A toy quadcopter's clip-on camera needs the lower half of its case, 100,000 a year. The datum is the split with the upper half, which is 25.4 mm wide and runs from about -20 to 22.5 mm, rear positive. That half sends 1.4 x 5 mm screws down at -4.9 mm, 8.8 mm to each side, and has a boss for one coming up at 18.3 mm on the centreline. A lens drum of 4.95 mm radius and 15 mm width turns about the split at -13.3 mm on 3 mm trunnions with 1 mm O-rings. Its snout, 8.5 mm across, reaches 8 mm from the axis and must swing from level to 35 degrees down, and no further. A Wi-Fi board of 22.6 x 17.8 x 0.8 mm lies with its top at the split, centred at 6.7 mm, and gives off 0.9 W.

Heat and the swinging lens shape this half. Slots through the floor let air reach the board from below; I mould them with the case in ABS, since the cavity forms them at no extra step.

The case is 6.4 mm deep with 1.2 mm walls. In front of the tilt axis the floor is open across the drum's width, so the snout can swing down. The opening's rear edge is the stop: it lies 5.2 mm below the axis, and at 35 degrees its distance from the lens's centreline is 5.2 x cos 35° = 4.26 mm, the snout's radius.

Cheeks carry the lower half of the trunnions and their O-rings. Ribs support the board 0.8 mm below the split, so the upper half clamps it without screws. Two bosses with 4.5 mm deep pilots take the front screws, and a sunk well hides the head of the rear one.

CAD program (CadQuery, mm):

```python
"""Camera bottom."""

import math
import cadquery as cq

WALL = 1.0
CASE_WALL = 1.2
DRAFT = 1
SMALL_SCREW = dict(d=1.4, head=2.7, high=1.16, pilot=1.1, clear=1.6, boss=3.0, bore=3.0)
PILOT_DEPTH = 4.5
CAMERA_W, CAMERA_HALF, CAMERA_FRONT, CAMERA_REAR, CAMERA_NOSE_W, CAMERA_TAPER_Y = 25.4, 6.4, -19.7, 22.5, 22.4, -11
CAMERA_SLOTS = [(6.8, 18, 5, 2.4, 0), (6.3, 5.4, 8, 2.8, 90), (5.6, -2.3, 4.4, 1.5, 0), (6.9, -9.6, 5, 1.4, 90), (3.3, -9.6, 5, 2, 90)]  # x, y, length, width, angle
CAMERA_REAR_SCREW, CAMERA_FRONT_SCREW, CAMERA_WELL_D = (0, 18.3), (8.8, -4.9), 5
BARREL_Y = -13.3
BARREL_W = 15
TRUNNION_D = 3
CHEEK_T = 1.8
RING_CORD, RING_SQUEEZE, RING_GROOVE = 1, 0.15, 1.2  # O-ring 3 x 1 on each trunnion
WIFI_W = 22.6
WIFI_T = 0.8
WIFI_RIBS = (-0.5, 14.2)


def post(at, d, z0, z1, draft=DRAFT):
    """A round boss or hole from z0, where it is d across, widening by its draft toward z1."""
    x, y = at
    low, height = min(z0, z1), abs(z1 - z0)
    if not draft:
        return cq.Workplane("XY", origin=(x, y, low)).circle(d / 2).extrude(height)
    far = d + 2 * height * math.tan(math.radians(draft))
    r0, r1 = (d / 2, far / 2) if z0 < z1 else (far / 2, d / 2)
    return cq.Workplane(obj=cq.Solid.makeCone(r0, r1, height, cq.Vector(x, y, low)))


def slab(x0, x1, y0, y1, z0, z1, draft=DRAFT):
    """A rib, tab or pocket of that plan at z0, widening by its draft toward z1."""
    grow = 2 * abs(z1 - z0) * math.tan(math.radians(draft))
    width, depth = abs(x1 - x0), abs(y1 - y0)
    return (
        cq.Workplane("XY", origin=((x0 + x1) / 2, (y0 + y1) / 2, z0))
        .rect(width, depth)
        .workplane(offset=z1 - z0)
        .rect(width + grow, depth + grow)
        .loft(ruled=True)
    )


def cross_rod(r, length):
    """A rod along the barrel's trunnions."""
    return cq.Workplane("YZ", origin=(0, BARREL_Y, 0)).circle(r).extrude(length / 2, both=True)


def camera_hull(inset):
    """Half of the camera's case, above z = 0."""
    half = CAMERA_W / 2
    side = [(CAMERA_NOSE_W / 2 - inset, CAMERA_FRONT - 0.3 + inset), (half - inset, CAMERA_TAPER_Y), (half - inset, CAMERA_REAR - inset)]
    plan = (
        cq.Sketch()
        .polygon([*side, *[(-x, y) for x, y in side[::-1]], side[0]])
        .vertices(">>Y[1]")
        .fillet(15)
        .reset()
        .vertices("<Y or >Y")
        .fillet(3 - inset)
        .reset()
    )
    hull = (
        cq.Workplane("XY")
        .placeSketch(plan)
        .extrude(CAMERA_HALF - inset, taper=DRAFT)
        .faces(">Z")
        .edges()
        .fillet(2 - inset)
    )
    # the nose is round about the barrel
    nose = (
        cq.Workplane("XY", origin=(0, BARREL_Y - CAMERA_HALF, CAMERA_HALF))
        .box(2 * CAMERA_W, 2 * CAMERA_HALF, 2 * CAMERA_HALF)
        .cut(cross_rod(CAMERA_HALF - inset - 0.05, 2 * CAMERA_W))
    )
    return hull.cut(nose)


def camera_skin():
    """The bottom half of the case as a solid, lying above z = 0; it is turned over about y when it is placed."""
    skin = (
        camera_hull(0)
        .union(post(CAMERA_REAR_SCREW, CAMERA_WELL_D, 0, -0.7, 0))
        .cut(post(CAMERA_REAR_SCREW, SMALL_SCREW["bore"], 1, CAMERA_HALF, 0.6))
    )
    floor = cq.Workplane("XY", origin=(0, 0, CAMERA_HALF - 1.5))
    for x, y, length, width, angle in CAMERA_SLOTS:
        skin = skin.cut(floor.pushPoints([(x, y), (-x, y)]).slot2D(length, width, angle).extrude(2))
    return skin.cut(floor.pushPoints([(0, BARREL_Y)]).slot2D(4, 1.2, 90).extrude(2))


def camera_room():
    """The hollow of that half, round its bosses and ribs, with the mouth for the barrel."""
    cheek = BARREL_W / 2 + 0.2
    room = camera_hull(CASE_WALL)
    for way in (1, -1):
        room = room.cut(slab(way * cheek, way * (cheek + CHEEK_T), CAMERA_FRONT, BARREL_Y + 3.6, 0, CAMERA_HALF))
        room = room.cut(slab(way * (cheek + 0.5), way * CAMERA_W, CAMERA_FRONT, BARREL_Y - 2.4, 0, CAMERA_HALF))
        for y in WIFI_RIBS:
            room = room.cut(slab(way * (WIFI_W / 2 - 1.8), way * CAMERA_W, y - 0.6, y + 0.6, WIFI_T, CAMERA_HALF))
    room = (
        room.union(slab(-cheek, cheek, CAMERA_FRONT - 1, BARREL_Y + 0.1, 0, CAMERA_HALF + 1, -DRAFT))
        .union(cross_rod(TRUNNION_D / 2 + 0.1, 2 * (cheek + CHEEK_T + 0.2)))
        .union(cross_rod(TRUNNION_D / 2 + RING_CORD - RING_SQUEEZE, BARREL_W + 2 * RING_GROOVE))
    )
    (x, y), tie = CAMERA_FRONT_SCREW, 0.6
    for way in (1, -1):
        room = room.cut(slab(way * x, way * CAMERA_W, y - tie, y + tie, WALL, CAMERA_HALF))
    room = (
        room.cut(post(CAMERA_REAR_SCREW, CAMERA_WELL_D, 0, CAMERA_HALF, 0.6))
        .union(post(CAMERA_REAR_SCREW, SMALL_SCREW["boss"] + 0.15, 0, -1, 3))
        .union(post(CAMERA_REAR_SCREW, SMALL_SCREW["clear"], 1.5, -0.5, 0))
    )
    for way in (1, -1):
        room = room.cut(post((way * x, y), SMALL_SCREW["boss"], 0, CAMERA_HALF))
        room = room.union(post((way * x, y), SMALL_SCREW["pilot"] - 0.05, PILOT_DEPTH, 0, 0.6))
    return room


result = camera_skin().cut(camera_room())
```
